This is the compass card of a portable sundial: fixed, read through a glass, and marked to 10° or finer.

Datum: the centre, with north at 90° from east. It lies between a flat base and the foot of a ring-shaped bowl, 46 mm outside and 37 mm inside. Three M2 screws join bowl and base through it, 20.75 mm from the centre at 90°, 210° and 315°; they reach 2.7 mm above the base, and the bowl needs at least 2 mm of that. A 2.03 mm pivot stands at the centre. The needle reaches 17 mm from it and swings 5.5 mm above the base.

Dust is shut out. Nothing magnetic, please. It must be impossible to fit it with north in the wrong place. Quantity: 1,000 a year.

Thin brass sheet, blackened first and then laser engraved and cut in one setting, keeps the marks true to the holes, needs no press tool and leaves the lines bright on black. At 0.61 mm thick it leaves the screws 2.1 mm in the bowl.

The disc is 46 mm across, so the bowl clamps it all round. The three screws key it: their spacings are 120°, 105° and 135°, so it fits only face up and one way round. Its 2.2 mm holes allow 0.1 mm of play, or 0.3° at that radius. The centre hole is 2.5 mm, clear of the pivot.

The scale ends at 17 mm, right under the needle's tips. Its ticks come every 5°, 1.5 mm apart, with longer ones at each 10° and the longest at the quarters. An eight-pointed star fills the middle, and an arrowhead marks north. Lines are 0.3 mm wide and 0.15 mm deep, a quarter of the sheet.

The model, in FreeCAD:

```python
"""Dial. Clamped between base and bowl; the bowl's screws key it."""

from math import cos, radians, sin

import FreeCAD as App
import Part
from FreeCAD import Vector

LINE_W, LINE_DEPTH = 0.3, 0.3  # engraving
M2_CLEAR = 2.2
BOWL_D = 46
BOWL_SCREW_R = 20.75
BOWL_SCREW_ANGLES = (90, 210, 315)  # uneven, so that the dial fits only face up and with north at 90 degrees
DIAL_T, DIAL_HOLE, DIAL_RINGS, STAR_R = 0.61, 2.5, (8.5, 11.5, 14.5, 17), 2.5
BOWL_SCREWS = [(BOWL_SCREW_R * cos(radians(a)), BOWL_SCREW_R * sin(radians(a))) for a in BOWL_SCREW_ANGLES]


def polar(radius, bearing):
    """The point at a radius and a bearing from north."""
    return Vector(radius * sin(radians(bearing)), radius * cos(radians(bearing)), 0)


def stroke(start, end, round_start=False):
    """The solid that engraving takes out along a line; ends that lie in another stroke are flat."""
    along = (end - start).normalize() * (LINE_W / 2)
    side = Vector(-along.y, along.x, 0)
    corners = [start + side, end + side, end - side, start - side]
    edges = [Part.LineSegment(a, b).toShape() for a, b in zip(corners, corners[1:])]
    if round_start:
        edges.append(Part.Arc(corners[3], start - along, corners[0]).toShape())
    else:
        edges.append(Part.LineSegment(corners[3], corners[0]).toShape())
    return Part.Face(Part.Wire(edges)).extrude(Vector(0, 0, -LINE_DEPTH / 2))


def rose_strokes():
    """A star among sixteen points, a tick every 5 degrees, and an arrowhead at north."""
    rose, points, figures, rim = DIAL_RINGS
    strokes = []
    for a in range(0, 360, 45):
        notch = polar(STAR_R, a + 22.5)
        strokes += [stroke(notch, polar(rose, tip), round_start=True) for tip in (a, a + 45)]
        strokes.append(stroke(notch, polar(rose, a + 22.5)))
    for a in range(0, 360, 5):
        inner = (figures + rim) / 2 if a % 10 else figures if a % 90 else points
        strokes.append(stroke(polar(inner, a), polar(rim, a), round_start=a % 10 != 0))
    return strokes + [stroke(polar(rose, a), polar(points, 0)) for a in (-10, 10)]


bottom = Vector(0, 0, -DIAL_T)
dial = Part.makeCylinder(BOWL_D / 2, DIAL_T, bottom)
dial = dial.cut(Part.makeCylinder(DIAL_HOLE / 2, DIAL_T, bottom))
for x, y in BOWL_SCREWS:
    dial = dial.cut(Part.makeCylinder(M2_CLEAR / 2, DIAL_T, Vector(x, y, -DIAL_T)))
for r in DIAL_RINGS:
    floor = Vector(0, 0, -LINE_DEPTH / 2)
    ring = Part.makeCylinder(r + LINE_W / 2, LINE_DEPTH / 2, floor)
    dial = dial.cut(ring.cut(Part.makeCylinder(r - LINE_W / 2, LINE_DEPTH / 2, floor)))
dial = dial.cut(rose_strokes())

result = dial.removeSplitter()
Part.show(result)
```
